Patients lying in bed hold this controller in one hand; the part is the upper half of its case. X runs along the case toward the lead, Y across it, Z up from the joint.
- The rim meets the lower half along (88, ±31), (−12, ±33), (−32, ±45) and (−88, ±43), with corner radii of 18, 30, 20 and 14 mm.
- A 1.6 mm circuit board lies on the joint. Four 2.9 × 13 tapping screws come up through it at (−76, ±32) and (68, ±19).
- Display: 28 × 56 mm, centred at X −52, top at Z 16; over it a lens 34 × 62 × 1 mm.
- Stick-on keypad: 88 × 40 × 0.6 mm at X 18, with a tail 11 mm wide at X −19.
- The lead's strain relief has an 8 mm neck at the X 88 end, 5.7 mm long between two wider collars; the outer collar bears on the case at X 91.
- It is wiped daily and sometimes dropped. 300 a year.

Recesses outside and screw bosses inside rule out formed sheet, so the half is moulded in ABS, which also stands knocks. A plain two-plate tool is enough, because everything draws along Z, and the side walls have 2° of draft.

The half stands 19 mm over the joint with a 2.5 mm wall, which leaves 0.5 mm over the display. The lens and keypad sit flush in recesses with 0.2 mm of play all round, so no edge catches a cloth. A window of 24 × 52 mm leaves a ledge for the lens, and a slot of 3 × 14 mm passes the keypad's tail.

Four bosses end on the board's top face, so the case screws clamp the board as well. Their pilots taper from 2.4 to 2.15 mm and stop 3 mm under the outer face.

Along each side the screws are 145 mm apart. Between them a drop could shift the edges of a flat rim, and a damp cloth could wet the board through the joint. So a lip 1 mm thick and 1.5 mm deep runs along the rim's inner edge: it keeps the halves in line, and water that passes it comes out below the board. It is too shallow to need draft. It is broken for 17 mm at the lead's neck, where the boss makes the joint 5.5 mm thick.

The lower half's designer is asked for a step to take the lip, 1.1 mm wide and 1.6 mm deep, with the same 0.1 mm of play at the lip's ends. That leaves the lower half 1.4 mm of wall beside the lip, and 0.7 mm behind the grip's grooves.

The narrow end is the grip, with six shallow grooves on each side and the top edge rounded at 8 mm. A boss 17 mm across strengthens the case round the lead's neck.

The part in build123d (millimetres):

```python
"""Handset front."""

from math import hypot
from build123d import *

NEAR, FAR = -1, 1
SIDES = (NEAR, FAR)
ON_BASE = (Align.CENTER, Align.CENTER, Align.MIN)
BOARD_T = 1.6
HANDSET_PLAN = [(88, 31), (-12, 33), (-32, 45), (-88, 43)]
HANDSET_CORNERS, HANDSET_PARTING, HANDSET_TOP, HANDSET_WALL = (18, 30, 20, 14), 15, 34, 2.5
HANDSET_DRAFT, HANDSET_EDGE_R = 2, 8
HANDSET_BOSSES = [(x, s * y) for x, y in ((-76, 32), (68, 19)) for s in SIDES]
LENS, LENS_X, LENS_T, WINDOW = (34, 62), -52, 1, (24, 52)
KEYS, KEYS_X, KEYS_DEPTH, KEYS_SLOT, KEYS_SLOT_X = (88, 40), 18, 0.6, (3, 14), -19  # the slot passes the keys' bare tail, 11 wide
GRIP_RIBS = [2 + 11 * k for k in range(6)]
RELIEF_NECK_D = 8
RELIEF_BOSS_D = 17
RIM_LIP_T, RIM_LIP_DEPTH = 1, 1.5  # the lower half's step is 0.1 larger each way


def outward(side, lean=90):
    """Turns +Z from upright toward that side."""
    return Rot(-side * lean, 0, 0)


def both_halves(half):
    return half + [(x, -y) for x, y in reversed(half)]


def plan(half, radii, inset):
    """A symmetric outline with round corners, drawn in by inset."""
    with BuildSketch() as outline:
        Polygon(*both_halves(half), align=None)
        for (x, y), radius in zip(half, radii):
            fillet(outline.vertices().filter_by(lambda v: hypot(v.X - x, abs(v.Y) - y) < 0.01), radius)
        if inset:
            offset(amount=-inset)
    face = outline.face()
    return face if face.normal_at().Z > 0 else -face


def handset_body(height, inset):
    outline = plan(HANDSET_PLAN, HANDSET_CORNERS, inset)
    with BuildPart() as body:
        extrude(outline, height - inset, taper=HANDSET_DRAFT)
        fillet(body.edges().group_by(Axis.Z)[-1], HANDSET_EDGE_R - inset)
    return body.part


def cone(x, y, z0, z1, d0, d1):
    return Solid.make_cone(d0 / 2, d1 / 2, z1 - z0, Plane((x, y, z0)))


def handset_outside(height):
    """A half case with its grip grooves and the boss round the strain relief."""
    body, end = handset_body(height, 0), HANDSET_PLAN[0][0]
    (x0, y0), (x1, y1) = HANDSET_PLAN[:2]
    with BuildPart() as half:
        add(body)
        with Locations((end - 4, 0, 0)):
            Cylinder(RELIEF_BOSS_D / 2, 7, rotation=(0, 90, 0), align=ON_BASE)
        for x in GRIP_RIBS:
            for s in SIDES:
                with Locations(Pos(x, s * (y0 + (y1 - y0) * (x - x0) / (x1 - x0) + 0.6), -1) * outward(s, -2 * HANDSET_DRAFT)):
                    Cylinder(1.1, height, align=ON_BASE, mode=Mode.SUBTRACT)
        split(bisect_by=Plane.XY)
    return half.part


def handset_inside(height):
    body = handset_body(height, HANDSET_WALL)
    with BuildPart() as room:
        add(body)
        with Locations((HANDSET_PLAN[0][0] - 6, 0, 0)):
            Cylinder(RELIEF_NECK_D / 2, 9, rotation=(0, 90, 0), align=ON_BASE)
        split(bisect_by=Plane.XY)
    return room.part


FRONT_HEIGHT = HANDSET_TOP - HANDSET_PARTING


def front_parts():
    """The solid outside with its recesses, and the room inside."""
    outside, inside = handset_outside(FRONT_HEIGHT), handset_inside(FRONT_HEIGHT)
    with BuildPart() as face:
        add(outside)
        for size, x, depth, radius in ((LENS, LENS_X, LENS_T, 2), (KEYS, KEYS_X, KEYS_DEPTH, 6)):
            with BuildSketch(Plane.XY.offset(FRONT_HEIGHT)):
                with Locations((x, 0)):
                    RectangleRounded(size[0] + 0.4, size[1] + 0.4, radius)
            extrude(amount=-depth, mode=Mode.SUBTRACT)
    with BuildPart() as room:
        add(inside)
        add([cone(x, y, BOARD_T, FRONT_HEIGHT, 5.6, 6.2) for x, y in HANDSET_BOSSES], mode=Mode.SUBTRACT)
        add([cone(x, y, 0, FRONT_HEIGHT - 3, 2.4, 2.15) for x, y in HANDSET_BOSSES])
        for size, x in ((WINDOW, LENS_X), (KEYS_SLOT, KEYS_SLOT_X)):
            with BuildSketch(Plane.XY.offset(FRONT_HEIGHT - 4)):
                with Locations((x, 0)):
                    RectangleRounded(*size, 1)
            extrude(amount=4)
        add(face.part, mode=Mode.INTERSECT)
    return face.part, room.part


def hollowed(outside, room):
    with BuildPart() as case:
        add(outside)
        add(room, mode=Mode.SUBTRACT)
    return case.part


def rim_lip():
    """Runs under the rim's inner edge, and is broken at the boss round the strain relief."""
    outside, inside = [plan(HANDSET_PLAN, HANDSET_CORNERS, inset) for inset in (HANDSET_WALL - RIM_LIP_T, HANDSET_WALL)]
    with BuildPart() as lip:
        with BuildSketch():
            add(outside)
            add(inside, mode=Mode.SUBTRACT)
            with Locations((HANDSET_PLAN[0][0], 0)):
                Rectangle(10, RELIEF_BOSS_D, mode=Mode.SUBTRACT)
        extrude(amount=RIM_LIP_DEPTH, dir=(0, 0, -1))
    return lip.part


def make_handset_front():
    case, lip = hollowed(*front_parts()), rim_lip()
    with BuildPart() as front:
        add(case)
        add(lip)
    return front.part


result = make_handset_front()
```
